Each zone of a wine cooler has a lamp in its ceiling. This part covers the lamp, lets its light through and holds the lamp board in place.

- Lamp board: 378 × 14 × 1 mm, flat on the ceiling, low LEDs on its lower face, 3.7 mm holes 364 apart.
- Two 3.5 mm tapping screws, 16 long, go through cover and board into bosses behind the ceiling.
- Bottles pass below: stay within 10 mm of the ceiling, screw heads (2.9 mm) included.
- Cold, damp air, wiping with a cloth, and knocks from bottle necks.
- Two per cooler, 40,000 a year.

It has to be clear and survive a knock from a bottle, which points to polycarbonate, injection moulded in one piece.

The shape is a shallow lid, 390 × 36 × 5 mm. With the screw heads it hangs 7.9 mm below the ceiling. Walls are 1.8 mm, which leaves 2.2 mm over the board for the LEDs. Its hollow is wider than the board all round, and the rim lies on the ceiling.

At each end a 7 mm boss stops 1 mm short of the rim, exactly the board's thickness. The same two screws therefore press the board to its seat and the rim to the ceiling, with no clips. The holes are 3.8 mm.

The sides have 2° of draft, and the lower outer edge is rounded to 2.8 mm, so that a cloth or a bottle neck slides off it.

The model, in CadQuery:

```python
"""Lens, drawn upside down: the ceiling is z = 0, and the bottles are toward +z."""

import math

import cadquery as cq

LENS = (390, 36)
LENS_H = 5
LAMP_SCREW = 182
CLEAR = 3.8


def tray(size, height, radius, inset=0, taper=2):
    """A drafted tray's outside, or its hollow, with the rim on z = 0."""
    outline = (
        cq.Sketch()
        .rect(size[0] - 2 * inset, size[1] - 2 * inset)
        .vertices()
        .fillet(radius - inset)
    )
    # a tapered extrude is measured along the slanted wall
    slant = (height - inset) / math.cos(math.radians(taper))
    return (
        cq.Workplane("XY")
        .placeSketch(outline)
        .extrude(slant, taper=taper)
        .faces(">Z")
        .edges()
        .fillet(2.8 - inset)
    )


ends = [(-LAMP_SCREW, 0), (LAMP_SCREW, 0)]

# these press the board to its seat, and end inside the lens's face
posts = cq.Workplane("XY", origin=(0, 0, 1)).pushPoints(ends).circle(7 / 2).extrude(LENS_H - 2)
holes = cq.Workplane("XY").pushPoints(ends).circle(CLEAR / 2).extrude(LENS_H + 1)

lens = tray(LENS, LENS_H, 5).cut(tray(LENS, LENS_H, 5, 1.8)).union(posts).cut(holes)

result = lens
```
